Fourteen small valves share one flexible layer, clamped between a channel plate and a gas plate, both 170 × 70 mm. The valves lie at x −60 to 60 in steps of 20 mm, y ±10. Over each, the gas plate has a dome 8.7 mm wide and 1 mm deep: a vacuum of 0.7 bar must lift the layer off a land 2 mm wide, and gas pressure must press it back. Under the layer, grooves 2 mm wide and 1 mm deep in the channel plate lead the liquid from valve to valve, and the layer must close them. Up to sixteen tube ferrules, 4.8 mm across, have to pass through and seal on the channel plate, at the same x with y ±27, and at x ±77 on the centre line. Eight M4 clamping screws stand at x ±30 and ±70, y ±19. The liquids are DMF, piperidine and trifluoroacetic acid; supply 240 a year.

The layer touches every liquid, so I use PTFE, which withstands all three. It is also the gasket between the plates, so one sheet covers the full 170 × 70 mm and no separate seals are needed.

Thickness is a balance. Film of 0.25 mm should lift about 0.3 mm under 0.7 bar, an estimate still to be tested. The dome, 1 mm deep, leaves room for that and limits how far the film can ever stretch.

Between neighbouring domes lie 11 mm of film, and about 9.6 mm between a dome and its port. All of it stays clamped except over the grooves, which join the valves' liquid on purpose. There the film bridges 2 mm, and 1 bar of gas should bend it by only about 0.005 mm, so no more than a trace of gas can creep from dome to dome.

The ferrules, 4.8 mm across, must seal on the hard plate and not on soft film. On their screws the film and the gas plate, which holds the tube fittings, can each shift 0.25 mm, together 0.5 mm. Ports of 5 mm would leave only 0.1 mm all round, and up to 0.4 mm of film could then lie under a ferrule and let it leak. So the ports are 6 mm holes, which leave 0.6 mm all round. The screw holes are 4.5 mm. The piece is flat and needs only cutting from film, with no moulded shape: the vacuum forms the bulge each time a valve opens.

The model, in build123d:

```python
"""Membrane."""

from build123d import *

CLEAR = {3: 3.4, 4: 4.5, 5: 5.5, 6: 6.6}  # ISO 273 clearance holes
VALVE_PLATE = (170, 70)
MEMBRANE = 0.25
VALVE_XS = [20 * i for i in range(-3, 4)]
PORT_Y = 27
COMMON_X = 77
PORTS = [(x, k * PORT_Y) for k in (1, -1) for x in VALVE_XS]
COMMONS = [(k * COMMON_X, 0) for k in (-1, 1)]
STACK_SCREWS = [(x, y) for x in (-70, -30, 30, 70) for y in (-19, 19)]
X, Y, Z = Vector(1, 0, 0), Vector(0, 1, 0), Vector(0, 0, 1)
CUT = Mode.SUBTRACT
UP = (Align.CENTER, Align.CENTER, Align.MIN)


def facing(points, way):
    """A place at each point, its z axis along way."""
    across = X if abs(Vector(way).X) < 0.9 else Y
    return [Plane(Vector(p), x_dir=across, z_dir=way).location for p in points]


def boss(points, way, d, length, mode=Mode.ADD):
    with Locations(facing(points, way)):
        Cylinder(d / 2, length, align=UP, mode=mode)


def drill(points, way, d, depth):
    boss(points, way, d, depth, CUT)


def at_z(z, points):
    return [(x, y, z) for x, y in points]


def valve_blank(thick, screw, length=VALVE_PLATE[0]):
    with BuildPart() as plate:
        Box(length, VALVE_PLATE[1], thick, align=UP)
        drill(at_z(0, STACK_SCREWS), Z, screw, thick)
    return plate.part


with BuildPart() as film:
    add(valve_blank(MEMBRANE, CLEAR[4]))
    drill(at_z(0, PORTS + COMMONS), Z, 6, MEMBRANE)  # clears the 4.8 ferrules, however film and gas plate shift on their screws

result = film.part
```
